Between two belt stages of a robot's tool rotation runs a vertical shaft; heights are from the underside of its lower bearing. Two 10 × 26 × 8 mm ball bearings with a 4 mm spacer fill 0 to 20 mm. Below them a 20-tooth pinion, bore 10 mm, occupies −28.5 to −2 with two M4 set screws at −24.5, square to each other; above them a large pulley, bore 10 mm, reaches 44 with set screws at 40, then a brake hub with a flatted bore reaches 54.5. Everything above the lower bearing's underside must be clamped endwise so that nothing creeps. The shaft carries 2.8 N m at peak, reversing, while the pinion's belt pulls sideways with up to 300 N at −11.25; it runs dry indoors, and 1,500 are made a year.

Reversing torque and an overhung belt call for steel: C45, turned, with the journal ground and the whole blackened.

A 14 mm collar fills the 2 mm between pinion and bearing. An M5 thread in the top end takes a screw that clamps brake hub, pulley and inner rings down against it. The shaft ends at 54 mm, 0.5 mm inside the hub, so the screw's washer presses on the hub and not on the shaft.

Only the bearing length is ground, to 10 k5. Both ends are 9.97 mm, so the pulleys slide on easily, and the bearings pass freely to their press fit on the journal. Flats at 4.4 mm from the axis take one set screw of each pulley, and the upper flat also drives the brake hub.

The belt bends the shaft most at the lower bearing's middle: 300 N × 15.3 mm gives about 47 MPa there, and the 9.6 mm grinding relief beside the collar bears 44 MPa. Both are low for C45.

The part in FreeCAD (millimetres):

```python
"""Countershaft. Its end screw clamps the brake's hub, the pulley and the bearings' inner rings against the collar.

Z = 0 is the shaft's lower end, 28.5 mm below the lower bearing's underside."""

import FreeCAD as App
import Part
from FreeCAD import Vector
import math

FIT = 0.03  # a pilot's play, taken off the shaft
LEAD_IN = 0.5
END_SCREW, END_THREAD = 5, 12  # the thread in the upper end: diameter and depth
RIM = 55
BEARING = (10, 26, 8)  # 6000, sealed
HOUSING_LOW = -17
HOUSING_LIP = 1
SPACER = 4
SHAFT_Z, SHAFT_LONG, SHAFT_COLLAR, SHAFT_FLAT, SHAFT_FLATS = 10.5, 82.5, 14, 0.6, (8, 19)  # the flats' lengths at the lower and the upper end
PINION_WIDE = 16.5
PINION_HUB = (22, 8)
COARSE = {2: 0.4, 3: 0.5, 4: 0.7, 5: 0.8, 6: 1.0, 8: 1.25, 10: 1.5}
DRILL_POINT = 140


def lean(height, draft):
    return height * math.tan(math.radians(draft))


def turned(*outline):
    """A body of revolution about Z, from radii and heights."""
    points = [Vector(r, 0, z) for r, z in outline]
    section = Part.Face(Part.makePolygon(points + points[:1]))
    return section.revolve(Vector(0, 0, 0), Vector(0, 0, 1), 360)


def tapped(d, depth):
    """The cutter of a tapped hole that goes down from Z = 0."""
    pitch = COARSE[d]
    r, core = d / 2, (d - pitch) / 2
    deep = depth + 3 * pitch
    return turned((0, 0), (r, 0), (r, -depth), (core, -depth), (core, -deep), (0, -deep - lean(core, 90 - DRILL_POINT / 2)))


BEARING_Z = (HOUSING_LOW + HOUSING_LIP, HOUSING_LOW + HOUSING_LIP + BEARING[2] + SPACER)
CLIP_Z = BEARING_Z[1] + BEARING[2]
JOURNAL, SHAFT_END, JOURNAL_RELIEF = BEARING[0] + 0.004, BEARING[0] - FIT, (9.6, 1.5)  # the journal is ground to 10 k5; the wheel's run-out, across and wide
PINION_LONG = PINION_HUB[1] + PINION_WIDE + 2  # with its two flanges
JOURNAL_FROM, JOURNAL_END = (RIM + z - SHAFT_Z for z in (BEARING_Z[0], CLIP_Z))


def countershaft_outlines():
    """From each end to the collar, which lies between the pinion and the lower bearing."""
    j, e, collar = JOURNAL / 2, SHAFT_END / 2, SHAFT_COLLAR / 2
    relief, relief_end = JOURNAL_RELIEF[0] / 2, JOURNAL_FROM + JOURNAL_RELIEF[1]
    lower = [(e - LEAD_IN, 0), (e, LEAD_IN), (e, PINION_LONG), (collar, PINION_LONG)]
    upper = [(e - LEAD_IN, SHAFT_LONG), (e, SHAFT_LONG - LEAD_IN), (e, JOURNAL_END), (j, JOURNAL_END - 0.2),
             (j, relief_end), (relief, relief_end), (relief, JOURNAL_FROM), (collar, JOURNAL_FROM)]
    return lower, upper


lower, upper = countershaft_outlines()
shaft = turned((0, 0), *lower, *upper[::-1], (0, SHAFT_LONG))
for z, long in zip((0, SHAFT_LONG), SHAFT_FLATS):
    shaft = shaft.cut(Part.makeBox(5, 10, 2 * long, Vector(BEARING[0] / 2 - SHAFT_FLAT, -5, z - long)))
shaft = shaft.cut(tapped(END_SCREW, END_THREAD).translated(Vector(0, 0, SHAFT_LONG)))

result = shaft
Part.show(result)
```
